- The free wheel that turns a rubber track round at the front of a load carrier.
- The track's steel cord must run on a radius of 114.6 mm, and the belt reaches 10 mm inside the cord.
- The belt's guide horns stand 30 mm apart and 18 high, and pass on both sides of the wheel.
- It turns on a fixed 25 mm axle with two sealed bearings, 25 x 52 x 15, whose inner rings are held 23.8 mm apart. Outside each come a bore circlip for 52 mm (groove 55 x 2.15) and a lip seal, 25 x 52 x 7.
- The fork's inner faces are 98 apart.
- Radial load: up to 9.8 kN, with stones and grit between belt and wheel; 75 rpm.
- 240 a year; the maker has a lathe.

Cut from bar, this wheel would start at 21 kg and end at about 4, so it is sand-cast in ductile iron, which also stands knocks from stones, and then turned.

The tread is 209.2 mm across, the cord's radius less the belt. A single rim 24 mm wide runs between the horns with 3 mm to spare on each side. A 10 mm web joins it to the hub; rim and hub are drafted by 2 degrees from the middle plane, where the mould parts.

The hub is 78 mm wide: room for bearings, circlips and seals, and 10 mm clear of the fork on each side. A shoulder 46 mm in bore separates the bearings. Their outer rings turn under a load that stands still, so the seats are 0.02 mm under size for a tight fit. Both hub ends are turned to 68 mm, so that the chuck grips a true surface for the second side and the tread.

CAD program (build123d, mm):

```python
"""Idler."""

import math
from build123d import *

SIDES = (-1, 1)
LEAD_IN = 1
PITCH = 48
BELT_IN = 10
TEETH = 15
PITCH_R = TEETH * PITCH / math.tau
ROOT_R = PITCH_R - BELT_IN
IDLER_RIM_W, IDLER_RIM_T, IDLER_WEB, IDLER_HUB_D, IDLER_HUB_W, IDLER_DRAFT = 24, 12, 10, 72, 78, 2
B6205 = (25, 52, 15, 33.6)
IDLER_NOSE, RIM_CHAMFER = (68, 20), 2
IDLER_CLIP = (55, 2.15, 2)
IDLER_SEAT = 12
BORE_SHOULDER = 6
SEAT_GRIP = 0.02


def turned(outline):
    """A solid of revolution about z from (diameter, z) points."""
    with BuildPart() as piece:
        with BuildSketch(Plane.XZ):
            Polygon(*[(d / 2, z) for d, z in outline], align=None)
        revolve(axis=Axis.Z)
    return piece.part


def wheel_bore(width, bearing, seat, clip):
    """What is bored out of a roller or idler: a seat with its shoulder at each end, a circlip groove outside each bearing, and lead-ins."""
    d, groove = bearing[1] - SEAT_GRIP, seat + bearing[2]
    half = [(bearing[1] - BORE_SHOULDER, seat), (d, seat), (d, groove), (clip[0], groove), (clip[0], groove + clip[1]), (d, groove + clip[1]), (d, width / 2 - LEAD_IN), (d + 2 * LEAD_IN, width / 2), (0, width / 2)]
    return turned([(a, -z) for a, z in reversed(half)] + half)


def idler_body(stock=0):
    """Hub, web and rim, drafted from the middle plane, with stock on the tread and on the hub's ends."""
    lean = math.tan(math.radians(IDLER_DRAFT))
    hub, web, rim = IDLER_HUB_W / 2 + stock, IDLER_WEB / 2, IDLER_RIM_W / 2
    inside, tread = ROOT_R - IDLER_RIM_T, ROOT_R + stock
    half = [(tread, rim), (inside + (rim - web) * lean, rim), (inside, web), (IDLER_HUB_D / 2 + (IDLER_HUB_W / 2 - web) * lean, web), (IDLER_HUB_D / 2 - stock * lean, hub), (0, hub)]
    parting = [(tread + rim * lean, 0)] if stock else []
    with BuildPart() as body:
        with BuildSketch(Plane.XZ) as section:
            Polygon(*[(r, -z) for r, z in reversed(half)], *parting, *half, align=None)
            fillet(section.vertices().filter_by(lambda v: abs(abs(v.Y) - web) < 0.01), 4)
            fillet(section.vertices().filter_by(lambda v: abs(abs(v.Y) - rim) < 0.01 and v.X < inside + 1), 2)
        revolve(axis=Axis.Z)
    return body.part


def sleeve(bore, outside, height, at=0):
    with BuildPart() as piece:
        with BuildSketch(Plane.XY.offset(at)):
            Circle(outside / 2)
            Circle(bore / 2, mode=Mode.SUBTRACT)
        extrude(amount=height)
    return piece.part


with BuildPart() as idler:
    add(idler_body())
    chamfer(idler.edges().filter_by(GeomType.CIRCLE).filter_by(lambda e: abs(e.radius - ROOT_R) < 0.01), RIM_CHAMFER)
    with Locations(*[(0, 0, s * (IDLER_HUB_W - IDLER_NOSE[1]) / 2) for s in SIDES]):
        add(sleeve(IDLER_NOSE[0], 2 * IDLER_HUB_D, IDLER_NOSE[1], -IDLER_NOSE[1] / 2), mode=Mode.SUBTRACT)  # turned true for the chuck
    add(wheel_bore(IDLER_HUB_W, B6205, IDLER_SEAT, IDLER_CLIP), mode=Mode.SUBTRACT)

result = idler.part
```
